A rocking plate in a breaker, the cradle, needs a shaft that turns with it through 26°. Distances are from the cradle's middle plane.

- The shaft runs in 3.15 mm holes in two steel plates, 1.5 mm thick, with inner faces at ±15 mm. The case walls stand at ±18 mm.
- The cradle is 2.5 mm thick with a soft 4.94 mm hole. It must neither slip round nor slide along the shaft, and loads it with 200 N.
- A hand lever stops against the shaft with two legs, from 13.3 to 14.8 mm on each side. They need a surface 2.4 mm from the axis and press with up to 250 N each when someone leans on the handle.
- 50,000 are needed each year.

The volume and the stepped round shape suit cold heading from 23MnB4 wire, hardened afterwards and zinc plated.

The body is 4.8 mm in diameter, as the lever's legs require. It ends in 3 mm journals, 2.5 mm long, that pass through the plates and stop inside the case walls. The shoulders are 29.6 mm apart, which leaves 0.2 mm of play at each plate.

For the cradle there is a 5 mm seat with a rolled knurl, which bites into the softer 4.94 mm hole. A 5.6 mm collar beside it sets the position when the cradle is pressed on. It also lets the cradle in from one end only.

The cradle's load bends the shaft with 200 × 31.5 / 4 = 1,600 N mm, about 150 N/mm² in the body. A journal carries at most 100 + 250 = 350 N, or 50 N/mm² in shear. Small chamfers lead the ends into the plates.

The part in CadQuery (millimetres):

```python
"""Cradle shaft. The cradle is pressed on a knurled seat, against the collar. The knurl isn't drawn."""

import cadquery as cq

CRADLE_T = 2.5
LEVER_OUT = 14.8
TENON_D = 3
SHAFT_D = 4.8
SHAFT_SIDE, SHAFT_COLLAR, LEAD_IN = LEVER_OUT - CRADLE_T / 2, (5.6, 1.2), 0.4
PINS = {"shaft": [(TENON_D, 2.5), (SHAFT_D, SHAFT_SIDE), (5, CRADLE_T), SHAFT_COLLAR, (SHAFT_D, SHAFT_SIDE - SHAFT_COLLAR[1]), (TENON_D, 2.5)]}


def make_pin(steps, start=None):
    """A stepped pin, centred on the origin unless its start is given."""
    z = -sum(length for _, length in steps) / 2 if start is None else start
    pin = cq.Workplane("XY")
    for diameter, length in steps:
        pin = pin.union(cq.Workplane("XY", origin=(0, 0, z)).circle(diameter / 2).extrude(length))
        z += length
    return pin


shaft = make_pin(PINS["shaft"]).faces("<Z or >Z").edges().chamfer(LEAD_IN)

result = shaft
```
